All plugs of a tilting machine table meet at one panel, which closes a sheet-metal guard. Positions count from the panel's centre, seen from outside.

- Guard: face 210 × 112 mm; opening 176 × 76 mm; six M4 nuts at -94, 0 and +94 mm across, 45 mm up and down.
- Two power sockets, put in from outside: body 36.1 mm, flange 44.5 mm square, four M3 screws on a 34.9 mm square.
- Two signal sockets, likewise: 23.4, 31 and 24.6 mm.
- Air inlet: M16 × 1 stem; behind the panel a nut 27.7 mm across corners.
- One M6 earth stud, clinched in a 6 mm hole, pointing inward.
- A socket must be changed from outside, with the panel in place.
- Coolant splash; plugs are pulled by hand.
- 60 a year.

The panel is flat 3 mm DC01, cut by laser. Nobody can hold nuts behind a mounted panel, so the sockets' M3 screws need threads in the sheet itself, and 3 mm gives six turns at 0.5 mm pitch.

At 206 × 108 mm it stays 2 mm inside the guard's edge all round. Everything that reaches through must fit the 176 × 76 opening. So the power sockets stand at (-30, 14) and (62, 14), and the signal sockets are staggered below at (-70, -24) and (18, -24). The air inlet takes the upper left corner at (-72, 21), where its nut reaches 86 mm out of the 88 available. The earth stud fills the gap at (50, -26).

Body holes of 37.1 and 24.4 mm leave 1 mm of play, so that the screws alone locate the sockets. The six outer holes take M4 screws into the guard.

The part in OpenSCAD (millimetres):

```openscad
// Socket panel.

$fn = 96;

M3 = 3;         // major diameter of the thread
M4_CLEAR = 4.5;

SHEET = 3;
EARTH_STUD = 6; // diameter; clinched into the panel, on bare metal
GUARD = [210, 112];
PANEL_BOLTS = [for (x = [-94, 0, 94], y = [-45, 45]) [x, y]];
POWER_SOCKETS = [[-30, 14], [62, 14]];
SIGNAL_SOCKETS = [[-70, -24], [18, -24]];
AIR_INLET = [-72, 21];
// bolt spacing, body diameter
POWER_SOCKET = [34.9, 36.1];
SIGNAL_SOCKET = [24.6, 23.4];

AIR_HOLE = 16.5;
EARTH_AT = [50, -26];
CORNER = 5;

module window(size, radius) {
    offset(r = radius)
        square([size[0] - 2 * radius, size[1] - 2 * radius], center = true);
}

module holes(at, d) {
    for (p = at)
        translate(p)
            circle(d = d);
}

module socket_holes(kind, at) {
    holes(at, kind[1] + 1);
    for (p = at)
        translate(p)
            holes([for (u = [-1, 1], v = [-1, 1]) [u, v] * kind[0] / 2], M3);
}

module socket_panel() {
    linear_extrude(height = SHEET)
        difference() {
            window([GUARD[0] - 4, GUARD[1] - 4], CORNER);
            holes(PANEL_BOLTS, M4_CLEAR);
            socket_holes(POWER_SOCKET, POWER_SOCKETS);
            socket_holes(SIGNAL_SOCKET, SIGNAL_SOCKETS);
            holes([AIR_INLET], AIR_HOLE);
            holes([EARTH_AT], EARTH_STUD);
        }
}

socket_panel();
```
